- A bright mark at the nose of a riding rice transplanter. The rider lines it up with a target on the far bund, to hold a straight course.
- It sits on an upright steel rod, 10 mm in diameter, coated. Datum: the rod's axis and upper end.
- At least 50 mm of the rod's end is straight and free to hold it.
- It must be seen at a glance from about 1.2 m away, against water, mud and green leaves.
- The bonnet lifts off past the rod, and its edge passes 20 mm behind the rod's axis.
- Engine shake, sun, and brushes with branches. It should come off and go on without tools.
- 100 a year.

The rider needs a mark much thicker than the rod and nothing more. I make it 28 mm in diameter and 135 mm long. The radius of 14 mm leaves 6 mm for the bonnet's edge as it lifts past.

Polypropylene in orange-red stands out from green and brown, and needs no paint that branches could scrape off. It must be a UV-stabilised grade, for plain polypropylene turns brittle in the sun. A plain round bar, turned to length, drilled and tapped, suits 100 a year; a mould would have nothing to add.

The blind bore is 10.5 mm for the 10 mm rod, which clears its coating, and 50 mm deep. A press fit of 9.9 mm would be far too tight to go on or come off without tools. Even on bare steel, its 0.1 mm of interference presses with 0.01 × 1300 MPa / 1.69 = 7.7 MPa on 1570 mm², and at a friction of 0.25 the tip slides only at about 3000 N. Relaxed to a third, it still needs 1000 N, where a hand pulls some 200 N; the rod's coating makes it tighter yet. So a knurled M5 x 10 thumb screw clamps the rod through a tapped hole in the wall, 25 mm above the mouth. Its head faces forward, away from the bonnet. The wall is 8.75 mm thick and the rod lies at most 0.5 mm behind it, so the screw's 10 mm reach the rod with 0.75 mm to spare. Should the screw shake loose, the tip still rests on the rod's end, 50 mm deep. A small lead-in starts the rod, and the closed top keeps rain out. Both outer edges are broken by 0.5 mm.

CAD program (FreeCAD, mm):

```python
"""Sighting tip. X points forward, and Z runs up the rod's axis from the mouth of the bore; the rod's upper end is at z = 50."""

import FreeCAD as App
import Part
from FreeCAD import Vector

LEAD_IN = 0.5
LENGTH = 135

shaft = Part.makeCylinder(28 / 2, LENGTH)
seat = Part.makeCylinder(10.5 / 2, 50)
p = shaft.cut(seat)

# a lead-in at both ends of the shaft and at the mouth of the bore
ends = [e for e in p.Edges if e.CenterOfMass.z < 0.01 or e.CenterOfMass.z > LENGTH - 0.01]
p = p.makeChamfer(LEAD_IN, ends)

p = p.cut(Part.makeCylinder(2.5, 15, Vector(0, 0, 25), Vector(1, 0, 0)))  # tapped M5 for the thumb screw

result = p
Part.show(result)
```
